Inner half of a toy robot's right leg, thigh and shin in one. The leg swings 10.2 degrees each way on the hip and the boot pivots below.

Datum: the hip axis at the seam with the outer half; "in" is toward the other leg, whose seam is 75 mm away.

- Hip: 4 mm steel pin; the torso's rib is 17.5 in.
- Ankle: 53.5 below; a 6.3 mm bore in the boot, whose face is 19.9 in.
- Rocker ball, 3.8 mm: 32 above, 5 behind, 15.3 in. The leg must drive it fore and aft.
- Fixed 3 mm pin: 12 behind, 10.5 above. The leg must stop on it at 11.2 degrees, with 0.57 N m.
- Steel link, 1.5 x 7 mm, 9.9 in: runs up inside the shin and out behind the thigh to that pin.
- Two 0.9 mm wires pass from boot to torso.
- Outer half: 2.2 x 6.5 screws at 10 before, 4.5 above; 11.5 behind, 29 below; 18 before, 31.5 below (this one driven from the inner side).

The ball, the stop and the link all lie inward of the seam, so this half carries what drives and limits the leg. It is moulded in ABS with 1.6 mm walls.

A tube round the hip pin ends in an 11 mm boss, 17 mm in, which leaves 0.5 mm to the torso's rib. On the boss stands a 2.6 mm thick plate. Its upper end is a fork with a 4.05 mm slot for the ball. Behind, a notch straddles the fixed pin, and its flanks meet it at 11.2 degrees. The pin is 16 mm from the hip, so 0.57 N m puts 36 N on a flank.

That torque has to reach the shell. Two webs 1.4 mm thick tie the tube to the front of the thigh, and they end 6 mm short of the seam so that the wires can pass. Openings under the fork and at the back of the thigh let out the wires and the link.

A hollow 6 mm stub carries the boot. Two screw bosses and one screw well meet the outer half.

The model, in CadQuery:

```python
"""Right leg inner.

The origin lies on the ground in the seam, 72 below the hip and 5 behind it; X points back, Y up and Z in.
In names such as LEG_Y and HIP_Z the letters are the robot's axes: X across, Y back, Z up.
"""

import math
import cadquery as cq

THIN_WALL = 1.6  # the leg's shell
RIB = 1.2  # at its tip
DRAFT = 1
RIB_DRAFT = 0.6
SHUT_OFF = 3.5  # the lean of edges along which a mould's halves shut on each other
SCREW_D, SCREW_HEAD, SCREW_PILOT, SCREW_BOSS = 2.2, 4.2, 1.75, 4.6  # pan-head tapping screws
WELL_BORE = SCREW_HEAD + 0.6
SPIGOT = 1  # each boss enters the other half by so much
SEAT = 2.6  # screw heads lie so far from the parting
LEG_X = 37.5
LEG_Y = -5
ANKLE_Z = 18.5
HIP_Z = 72
HIP_STOP = 11.2
LINK_BACK, LINK_UP = 12, 10.5  # from hip and ankle to the eyes of the leg link
ROCKER_Z = 104
HIP, ANKLE = (LEG_Y, HIP_Z), (LEG_Y, ANKLE_Z)
LEG_FORK_X = 22.2
FORK_T = 2.6
FORK_W = 9.4
FORK_SLOT = 4.05
THIGH = ((56, -15, 6, 11, 2, 2), (64, -17.3, 8.5, 13.5, 2, 2), (71, -17.5, 9.5, 14.2, 2, 2), (78, -15.3, 7.5, 12.2, 2, 2), (81.5, -11.5, 3.5, 8.5, 2, 2), (83, -7.5, -0.5, 4, 2, 2))
KNEE = ((46, -21, 10.5, 15.8, 2.1, 2.1), (56, -20, 10, 15.2, 2.1, 2.1), (61, -19, 9.2, 14.4, 2.1, 2.1), (64, -15.5, 6.5, 11.8, 2, 2))
SHIN = ((2, -32, 24, 22, 3.2, 3.2), (16, -35, 24, 22.6, 3.2, 3.2), (26, -36, 21, 22.4, 2.9, 2.9), (35, -33, 16.5, 20.8, 2.6, 2.4), (43, -27, 13.3, 18.7, 2.3, 2.2), (56, -17, 8, 12.8, 2, 2))
SKIRT = ((-50, 42), (-33, 38, 8), (-26.2, 31, 14), (-22, 20, 20), (-18, 6.6, 4), (1, 6.2, 9), (8.5, 14, 9), (9, 30, 10), (13, 38, 5), (30, 41))  # the shin's lower edge: x, y, radius
SHIN_BAND = ((-50, 64), (-23.6, 46, 1.5), (-24.8, 38.5, 20), (-20.3, 26, 30), (-16, 12, 6), (-5, 12), (-5, 16), (14, 16), (14, -5), (-50, -5))
SHIN_BAND_H = 1
THIGH_SCREW, SHIN_SCREW = (-15, 76.5), (-23, 40.5)
CALF_SCREW = (6.5, 43)
LINK_WAY = ((-8, 58.5), (1, 54.5), (7, 54), (15, 57), (15, 91), (-1.2, 91), (-1.2, 68.5), (-8, 64.5))
LEG_FORK_AT = LEG_X - LEG_FORK_X
HIP_BOSS_D, HIP_TUBE_D = 11, 7.2
HIP_WEBS = (((-7.5, 71.1), 180), ((-4.2, 69.5), 218))  # where each leaves the hip's tube, and its direction
HIP_WEB_T, HIP_WEB_L, HIP_WEB_AT = 1.4, 18, 6  # they end short of the seam, where the wires pass
FORK_WAY = ((LEG_Y - 4.7, HIP_Z + 0.5), (11.8, HIP_Z + 0.5), (11.8, 79), (FORK_W / 2 + 0.8, 87), (FORK_W / 2 + 0.8, ROCKER_Z + 4.5), (-FORK_W / 2 - 0.8, ROCKER_Z + 4.5),
            (-FORK_W / 2 - 0.8, ROCKER_Z - 6))
HIP_PIN_D, LINK_PIN_D = 4, 3
ANKLE_PAD, ANKLE_PAD_D, ANKLE_DISC_R, ANKLE_STUB_D, ANKLE_PEG_D = 23.9, 21.6, 8.8, 6, 3.4
EMBLEM, EMBLEM_TURN = ((0, 4.8, 0.8), (-1.9, -0.5, 5), (-5.2, -5.4, 1.2), (0, -8.3, 6), (5.2, -5.4, 1.2), (1.9, -0.5, 5)), -22  # in relief on the ankle discs


def tan(degrees):
    return math.tan(math.radians(degrees))


def outline(points, radius=0):
    """A face from corners (x, y) or (x, y, radius), its corners rounded."""
    corners, edges, runs = [cq.Vector(p[0], p[1], 0) for p in points], [], []
    for k, (point, corner) in enumerate(zip(points, corners)):
        back, on = corners[k - 1] - corner, corners[(k + 1) % len(corners)] - corner
        half, r = back.getAngle(on) / 2, point[2] if len(point) > 2 else radius
        if not r or half > 1.55:
            runs.append((corner, corner))
            continue
        reach = min(r / math.tan(half), 0.48 * back.Length, 0.48 * on.Length)
        r, back, on = reach * math.tan(half), back.normalized(), on.normalized()
        runs.append((corner + back * reach, corner + on * reach))
        middle = corner + (back + on).normalized() * (r / math.sin(half) - r)
        edges.append(cq.Edge.makeThreePointArc(runs[-1][0], middle, runs[-1][1]))
    edges += [cq.Edge.makeLine(runs[k - 1][1], runs[k][0]) for k in range(len(runs))]
    return cq.Face.makeFromWires(cq.Wire.assembleEdges(edges))


def rect(x0, x1, y0, y1):
    return outline(((x0, y0), (x1, y0), (x1, y1), (x0, y1)))


def prism(face, z0, z1, draft=0):
    """The face carried from z0 to z1; it narrows on its way by the draft, or widens if that is negative."""
    if not draft:
        return cq.Solid.extrudeLinear(face.translate(cq.Vector(0, 0, z0)), cq.Vector(0, 0, z1 - z0))
    near = face.outerWire()
    far = near.offset2D(-abs(z1 - z0) * tan(draft), "intersection")[0]
    return cq.Solid.makeLoft([near.translate(cq.Vector(0, 0, z0)), far.translate(cq.Vector(0, 0, z1))], True)


def peg(at, d, z0, z1, draft=0):
    """A round pin of d at z0, drafted like a prism."""
    base, way, length = cq.Vector(*at, z0), cq.Vector(0, 0, math.copysign(1, z1 - z0)), abs(z1 - z0)
    if not draft:
        return cq.Solid.makeCylinder(d / 2, length, base, way)
    return cq.Solid.makeCone(d / 2, d / 2 - length * tan(draft), length, base, way)


def depth_of(solid, at, radius):
    """How far from the parting a body ends, at the shallowest place of a circle."""
    depths = []
    for c, s in ((1, 0), (0, 1), (-1, 0), (0, -1)):
        x, y = at[0] + radius * c, at[1] + radius * s
        line = cq.Edge.makeLine(cq.Vector(x, y, 0), cq.Vector(x, y, 50))
        depths.append(max(v.Z for v in line.intersect(solid).Vertices()))
    return min(depths)


def running(steps):
    """The sums of the steps so far, from 0."""
    run = [0]
    for step in steps:
        run.append(run[-1] + step)
    return run


def locate(run, s):
    """The step in which s lies, and how far along it."""
    i = min(sum(r <= s for r in run) - 1, len(run) - 2)
    return i, (s - run[i]) / (run[i + 1] - run[i])


def slopes(rows):
    rates = [[(v - u) / (b[0] - a[0]) for u, v in zip(a, b)] for a, b in zip(rows, rows[1:])]
    return [rates[0], *([2 * p * q / (p + q) if p * q > 0 else 0 for p, q in zip(a, b)] for a, b in zip(rates, rates[1:])), rates[-1]]


def row_at(rows, rates, height):
    """The row at any height, on curves that pass through the given ones and never overshoot them."""
    k = min(max(sum(r[0] <= height for r in rows) - 1, 0), len(rows) - 2)
    step = rows[k + 1][0] - rows[k][0]
    t = min(max((height - rows[k][0]) / step, 0), 1)
    return [(1 + 2 * t) * (1 - t) ** 2 * a + t * (1 - t) ** 2 * step * p + t * t * (3 - 2 * t) * b + t * t * (t - 1) * step * q
            for a, b, p, q in zip(rows[k], rows[k + 1], rates[k], rates[k + 1])]


def section(height, x0, x1, depth, n0, n1, tilt):
    """Half an outline, from half a millimetre beyond the parting; n: 2 an ellipse, 4 nearly square."""
    middle, half, depth = (x0 + x1) / 2, (x1 - x0) / 2, depth + 0.5
    lean, fine = depth * tan(1.5), []
    for k in range(201):
        c, s, n = math.cos(k * math.pi / 200), math.sin(k * math.pi / 200), n1 if k < 100 else n0
        rise = abs(s) ** (2 / n) if 0 < k < 200 else 0
        z = depth * rise - 0.5
        fine.append(cq.Vector(middle + (half - lean * rise) * math.copysign(abs(c) ** (2 / n), c), height + tilt * z, z))
    run = running((b - a).Length for a, b in zip(fine, fine[1:]))
    spots = [locate(run, run[-1] * k / 12) for k in range(1, 12)]
    points = [fine[0], *(fine[i] + (fine[i + 1] - fine[i]) * t for i, t in spots), fine[-1]]
    ways = [cq.Vector(-lean, way * tilt * depth, way * depth).normalized() * (run[-1] / 12) for way in (1, -1)]
    curve = cq.Edge.makeSpline(points, tangents=ways, parameters=[float(k) for k in range(13)], scale=False)
    return cq.Wire.assembleEdges([curve, cq.Edge.makeLine(points[-1], points[0])])


def hull(rows, inset=0, count=16):
    """Half a smooth body through rows (height, x0, x1, depth, n0, n1), with drafted ends; inset moves its skin in or out."""
    low, high, turns = rows[0][0] + inset, rows[-1][0] - inset, [k * math.pi / 16 for k in range(-8, 9)]
    pick, rates, fine = max if inset > 0 else min, slopes(rows), []
    for k in range(161):
        height = low + (high - low) * k / 160
        near = [(row_at(rows, rates, height + inset * math.sin(a)), inset * math.cos(a)) for a in turns]
        x0, x1, depth = [s * pick([s * r[i] + d for r, d in near]) for i, s in ((1, 1), (2, -1), (3, -1))]
        fine.append((height, x0, x1, depth, *row_at(rows, rates, height)[4:]))
    run = running(math.hypot(b[0] - a[0], max(abs(b[i] - a[i]) for i in (1, 2, 3))) for a, b in zip(fine, fine[1:]))
    wires = []
    for k in range(count + 1):
        i, t = locate(run, run[-1] * k / count)
        row = [a + (b - a) * t for a, b in zip(fine[i], fine[i + 1])]
        wires.append(section(*row, tan(DRAFT) * (1 - 2 * k / count)))
    half_space = prism(rect(-150, 150, -150, 250), -0.3 if inset > 0 else 0, 100)
    return cq.Solid.makeLoft(wires).intersect(half_space)


def raised(skin, face, draft=0):
    """The part of a larger skin that lies over the face: a panel in relief."""
    return skin.intersect(prism(face, -1, 50, draft))


def boss(at):
    """The post that a screw cuts into."""
    return peg(at, SCREW_BOSS, -1, 45, -RIB_DRAFT)


def well(at):
    """The tube in which a screw head lies."""
    return peg(at, WELL_BORE + 2 * RIB, -1, 45, -RIB_DRAFT)


def finish_boss(leg, at, skin):
    """The spigot, and a pilot hole cored down to the wall, behind a lead-in."""
    end = min(depth_of(skin, at, SCREW_PILOT / 2) - THIN_WALL, -SPIGOT + 9.5 * SCREW_PILOT)
    return (
        leg.union(peg(at, SCREW_BOSS - 0.4, 0.5, -SPIGOT, 2))
        .cut(peg(at, SCREW_PILOT, -SPIGOT - 0.1, end, RIB_DRAFT))
        .cut(peg(at, SCREW_PILOT + 0.8, -SPIGOT - 0.1, -SPIGOT + 0.4, 45))
    )


def finish_well(leg, at):
    return (
        leg.cut(peg(at, WELL_BORE, SEAT, 50, -RIB_DRAFT))
        .cut(peg(at, SCREW_BOSS - 0.2, -0.5, SPIGOT, 2))
        .cut(peg(at, SCREW_D + 0.3, 0, SEAT + 1))
    )


def leg_bodies(inset=0):
    return cq.Workplane(obj=hull(SHIN, inset, 14)).union(hull(KNEE, inset, 10)).union(hull(THIGH, inset, 14))


def leg_fork():
    """The fork for the rocker's ball, and the notch whose flanks stop the hip on the link pin"""
    reach, toward, r = math.hypot(LINK_BACK, LINK_UP), math.degrees(math.atan2(LINK_UP, LINK_BACK)), LINK_PIN_D / 2

    def at(s, along, aside):
        x, y, turn = reach + along, s * aside, math.radians(toward + s * HIP_STOP)
        return HIP[0] + x * math.cos(turn) - y * math.sin(turn), HIP[1] + x * math.sin(turn) + y * math.cos(turn)

    notch = ((*at(-1, -0.8, 5), 1), (*at(-1, 0.8, r), 0.3), (*at(-1, -1.7, r), 0.8), (*at(1, -1.7, r), 0.8), (*at(1, 1, r), 0.3), (2.8, 88, 3))
    tine = ((FORK_W / 2, ROCKER_Z + 3.5, 1), (FORK_SLOT / 2, ROCKER_Z + 3.5, 0.8), (FORK_SLOT / 2, ROCKER_Z - 4, 1.5))
    other_tine = [(-x, y, radius) for x, y, radius in reversed(tine)]
    return outline(((LEG_Y - 4, HIP_Z), (LEG_Y + 4, HIP_Z + 1), *notch, (FORK_W / 2, ROCKER_Z - 8), *tine, *other_tine, (-FORK_W / 2, ROCKER_Z - 6)))


def fork_way():
    """The slot under the fork, by which the wires leave; it widens from the fork to the seam"""
    return prism(outline(FORK_WAY), LEG_FORK_AT, -1, -SHUT_OFF)


def link_way():
    """Where the link leaves the thigh"""
    return prism(outline(LINK_WAY, 1), -1, 20, -DRAFT)


def hip_webs():
    """They tie the hip's tube to the front of the thigh, and carry the torque of the fork and its stop"""
    web = prism(rect(0, HIP_WEB_L, -HIP_WEB_T / 2, HIP_WEB_T / 2), HIP_WEB_AT, 45, -RIB_DRAFT)
    return [web.moved(cq.Location(cq.Vector(*at, 0), cq.Vector(0, 0, 1), toward)) for at, toward in HIP_WEBS]


def make_leg_inner():
    stub_end = 16.5
    room = (
        leg_bodies(THIN_WALL)
        .cut(well(SHIN_SCREW))
        .cut(boss(CALF_SCREW))
        .cut(peg(HIP, HIP_TUBE_D, -1, 20, -RIB_DRAFT))
        .cut(boss(THIGH_SCREW))
        .cut(peg(ANKLE, ANKLE_STUB_D, stub_end, 30, -RIB_DRAFT))
        .cut(peg(ANKLE, 9, 20.2, 30, -DRAFT))
    )
    for web in hip_webs():
        room = room.cut(web)

    thigh_barrel = peg(THIGH_SCREW, 6.6, 0, 9.5, DRAFT)
    emblem = outline(EMBLEM).moved(cq.Location(cq.Vector(*ANKLE, 0), cq.Vector(0, 0, 1), EMBLEM_TURN))
    leg = (
        leg_bodies()
        .union(raised(hull(SHIN, -SHIN_BAND_H, 14), outline(SHIN_BAND), RIB_DRAFT))
        .union(peg(ANKLE, ANKLE_PAD_D, 19, ANKLE_PAD, 4))
        .union(thigh_barrel)
        .union(peg(ANKLE, 2 * ANKLE_DISC_R, ANKLE_PAD - 0.2, ANKLE_PAD + 0.6, 50))
        .union(prism(emblem, ANKLE_PAD, ANKLE_PAD + 1.1))
        .cut(room)
        .cut(prism(outline((*SKIRT, (30, -5), (-50, -5))), -1, 30, -RIB_DRAFT))
        .cut(fork_way())
        .cut(link_way())
        .union(peg(HIP, HIP_TUBE_D + 0.1, 0, 14, -RIB_DRAFT))
        .union(peg(HIP, HIP_BOSS_D, 12.2, LEG_FORK_AT + FORK_T / 2 + 0.4, DRAFT))
        .union(prism(leg_fork(), LEG_FORK_AT - FORK_T / 2, LEG_FORK_AT + FORK_T / 2))
    )
    leg = finish_well(leg, SHIN_SCREW)
    leg = finish_boss(leg, THIGH_SCREW, thigh_barrel)
    leg = leg.cut(peg(ANKLE, ANKLE_PEG_D, 15, ANKLE_PAD - 1.2, DRAFT))
    leg = finish_boss(leg, CALF_SCREW, hull(SHIN, 0, 14))
    return leg.cut(peg(HIP, HIP_PIN_D + 0.2, 17.5, -2, -RIB_DRAFT))


result = make_leg_inner()
```
